A rain gauge must sit level on the curved roof of a dock for drones, while the roof is shut. Please design what goes between them.

Origin where the gauge's axis meets the roof, x toward the ridge. The roof, of moulded ASA, is 9 mm higher at x = 74 and 10 mm lower at x = -82. Sideways it is 1 mm higher at y = 80 and 2 mm lower at y = -80.
- Gauge: 140 mm disc, 210 g, with its own O-ring. Six 3.4 mm holes on a 126 mm circle, the first at 30 degrees from x, through a 4 mm rim.
- Its 4 mm lead comes out at x = -46, above a 12 mm hole in the roof.
- A mast's base stands 80 mm from the axis on one side.

A 45 m/s gust can lift the gauge with about 20 N. The roof also tips 80 degrees whenever the dock opens. Annual quantity 4,000; full sun and frost.

The roof falls 19 mm across the part's foot, so the part is a tapered ring wall with a flat lid. Injection moulding forms the curved underside at no extra cost per piece, and ASA matches the roof for bonding and weathering.

The lid is 142 mm across, which leaves 1 mm round the gauge, and lies 18 mm above the roof at the axis. The wall is then about 9 mm high on the ridge side and 28 mm on the other. Much lower, and the screw bosses on the high side would meet the roof. Walls are 2.5 mm and flare downward for release.

Six small bosses under the lid have 2.3 mm pilot holes, 6.5 mm deep, for 2.9 x 9.5 mm thread-forming screws, which reach 5.5 mm in. Each holds little over 3 N in the gust, so metal inserts would be wasted. The bosses end 8 mm below the lid, clear of the roof.

A 16 mm hole passes the lead.

CAD program (FreeCAD, mm):

```python
"""Gauge plinth, drawn in the dock's frame with the roof shut: the brief's origin lies at (-200, -170, 612)."""

import math
import FreeCAD as App
import Part
from FreeCAD import Vector

COVER_X = 320
COVER_DRAFT = 0.01
CREST_AT, ROOF_Z, ROOF_SLOPE, ROOF_CROWN, CROWN_Y = -36, 624, 0.093, 12, 285
GAUGE_AT = (-200, -170)
GAUGE_Z = 630
PLINTH_WALL = 2.5
ROOF_HOLE_X = -246
GLUE_GAP = 0.05
GAUGE_R, GAUGE_SCREW_R = 70, 63


def ring(centre, radius, count, start=0):
    turns = [math.radians(start + 360 * k / count) for k in range(count)]
    return [(centre[0] + radius * math.cos(a), centre[1] + radius * math.sin(a)) for a in turns]


def roof_z(x, y=0):
    """The height of a shut cover's roof. It rises toward the crest, and its arch grows from nothing at the hinge's side."""
    arch = ROOF_CROWN * min(1, (x + COVER_X) / (CREST_AT + COVER_X)) * (1 - (y / CROWN_Y) ** 2)
    return ROOF_Z + (x - CREST_AT) * (ROOF_SLOPE if x < CREST_AT else COVER_DRAFT) + arch


GAUGE_SCREWS = [Vector(x, y, GAUGE_Z) for x, y in ring(GAUGE_AT, GAUGE_SCREW_R, 6, 30)]
GAUGE_WAY = Vector(ROOF_HOLE_X, GAUGE_AT[1], GAUGE_Z)


def drill(places, d, reach=7):
    """Holes through the sheet or wall at each place."""
    return [Part.makeCylinder(d / 2, 2 * reach, p - Vector(0, 0, reach)) for p in places]


def cored(places, d, depth):
    """Moulded holes from each place into the work, d across at half their depth, with draft."""
    taper = depth / 2 * math.tan(math.radians(0.55))
    return [Part.makeCone(d / 2 - taper, d / 2 + taper, depth, p - Vector(0, 0, depth)) for p in places]


def under_roof(inset):
    """The room under the roof, from the hinge's side to the crest."""
    sections = []
    for x in (-COVER_X - 30, CREST_AT):
        edge, middle = roof_z(x, COVER_X) - inset, roof_z(x) - inset
        arch = Part.BezierCurve()
        arch.setPoles([Vector(x, -COVER_X, edge), Vector(x, 0, 2 * middle - edge), Vector(x, COVER_X, edge)])
        sides = Part.makePolygon([
            Vector(x, COVER_X, edge),
            Vector(x, COVER_X, 0),
            Vector(x, -COVER_X, 0),
            Vector(x, -COVER_X, edge),
        ])
        sections.append(Part.Wire([arch.toShape()] + sides.Edges))
    return Part.makeLoft(sections, True, True)


GAUGE_PLINTH = (GAUGE_AT, GAUGE_Z, GAUGE_R + 1)


def plinth_form(centre, top, radius, wall=0):  # the plinth's outside (wall = 0), or the room inside it
    return Part.makeCone(radius + 14 - 1.07 * wall, radius - 0.68 * wall, 36 - wall, Vector(*centre, top - 36))


plinth = plinth_form(*GAUGE_PLINTH).cut(plinth_form(*GAUGE_PLINTH, PLINTH_WALL))
inside_corners = [e for e in plinth.Edges if abs(e.CenterOfMass.z - (GAUGE_Z - PLINTH_WALL)) < 1e-3]
plinth = plinth.makeFillet(PLINTH_WALL / 2, inside_corners)

bosses = [Part.makeCone(3.2, 3.3, 7, p - Vector(0, 0, 8)) for p in GAUGE_SCREWS]
plinth = plinth.fuse(bosses).removeSplitter()
plinth = plinth.cut(under_roof(-GLUE_GAP))
plinth = plinth.cut(cored(GAUGE_SCREWS, 2.3, 6.5))
plinth = plinth.cut(drill([GAUGE_WAY], 16, 3))

result = plinth
Part.show(result)
```
